A robot's camera head tilts by walking its own motor round a gear that stands still. That gear is wanted, 100 a year. It is fixed to the inner face of a 5 mm yoke arm by three M3 screws from outside, on a 14 mm radius. Distances run inward from that face: a 21 mm bearing stands 1 mm proud of it, on the tilt axis, and a 14 mm trunnion passes through. The pinion has 17 teeth of module 1, lies from 2.5 to 8 mm, and runs 34 mm from the axis for a ratio of 3 to 1. Stud ends turn past at 8 mm. The pinion's clutch slips at 0.55 N m; dust may settle on the teeth.

Three to one on a 17-tooth pinion means 51 teeth, and 17 + 51 teeth of module 1 give exactly the 34 mm between axes. When the clutch slips the gear takes 1.65 N m, only 65 N on a tooth. Aluminium 6061 carries that easily. What it lacks is wear resistance in dust, so the hobbed gear is hard anodised.

The toothed rim is 5 mm wide, from 2.5 to 7.5 mm, which leaves 0.5 mm to the passing studs. A 34 mm hub bridges the gap to the yoke arm and gives the screws 7.5 mm of thread with the rim.

A recess, 21 mm wide and 1.2 mm deep, fits over the proud bearing. It centres the gear on the tilt axis without a dowel. For that it is bored to 21 H7 and masked, like the threads, when the gear is anodised: a hard coat of 0.04 mm would close it by about as much, and it would no longer go over the bearing. Behind it the bore is 17 mm, 1.5 mm clear of the trunnion all round.

The model, in CadQuery:

```python
"""Tilt gear. Its z runs outward along the tilt axis, toward the yoke arm, whose inner face lies at z = 41."""

import math
import cadquery as cq


def polar(r, angle, centre=(0, 0)):
    return centre[0] + r * math.cos(math.radians(angle)), centre[1] + r * math.sin(math.radians(angle))


TILT_TEETH = 51
GEAR_MODULE = 1
GEAR_BACKLASH = 0.08
YOKE_Y = 41
START, TEETH_TOP, BORE_TOP = 33.5, 38.5, 39.8
TIP_R, HUB_R = (TILT_TEETH + 2) / 2, 34 / 2
BORE_R, RECESS_R = 17 / 2, 21 / 2
EDGE = 0.2


def tooth_gap(teeth, module, backlash):
    """One gap of an involute gear of 20 degrees, on +x."""
    pitch = module * teeth / 2
    base, root, tip = pitch * math.cos(math.radians(20)), pitch - 1.25 * module, pitch + module + 0.3

    def involute(r):
        a = math.acos(min(base / r, 1))
        return math.tan(a) - a

    def flank(r, side):
        return polar(r, side * math.degrees((math.pi * module / 2 + backlash) / (2 * pitch) + involute(r) - involute(pitch)))

    foot = max(base, root + 0.3 * module)
    middle = (foot + tip) / 2
    return (
        cq.Workplane("XY", origin=(0, 0, START))
        .moveTo(*flank(foot, -1))
        .threePointArc(flank(middle, -1), flank(tip, -1))
        .lineTo(*flank(tip, 1))
        .threePointArc(flank(middle, 1), flank(foot, 1))
        .lineTo(root, 0.7 * flank(foot, 1)[1])
        .lineTo(root, 0.7 * flank(foot, -1)[1])
        .close()
        .extrude(TEETH_TOP - START)
    )


# Half of the turned piece's section, with its corners chamfered
outside = [
    (TIP_R - EDGE, START),
    (TIP_R, START + EDGE),
    (TIP_R, TEETH_TOP - EDGE),
    (TIP_R - EDGE, TEETH_TOP),
    (HUB_R, TEETH_TOP),
    (HUB_R, YOKE_Y - EDGE),
    (HUB_R - EDGE, YOKE_Y),
]
inside = [
    (BORE_R + EDGE, START),
    (BORE_R, START + EDGE),
    (BORE_R, BORE_TOP - EDGE),
    (BORE_R + EDGE, BORE_TOP),
    (RECESS_R, BORE_TOP),
    (RECESS_R, YOKE_Y - EDGE),
    (RECESS_R + EDGE, YOKE_Y),
]
blank = cq.Workplane("XZ").polyline(outside + inside[::-1]).close().revolve(360, (0, 0, 0), (0, 1, 0))

gap = tooth_gap(TILT_TEETH, GEAR_MODULE, GEAR_BACKLASH).val()
gaps = (
    cq.Workplane("XY")
    .polarArray(0, 180 / TILT_TEETH, 360, TILT_TEETH)  # a tooth lies on +x
    .eachpoint(lambda loc: gap.moved(loc), True)
)

result = (
    blank.cut(gaps, clean=False)
    .faces(">Z")
    .workplane(origin=(0, 0, YOKE_Y))
    .polarArray(14, 90, 360, 3)
    .hole(3)
)
```
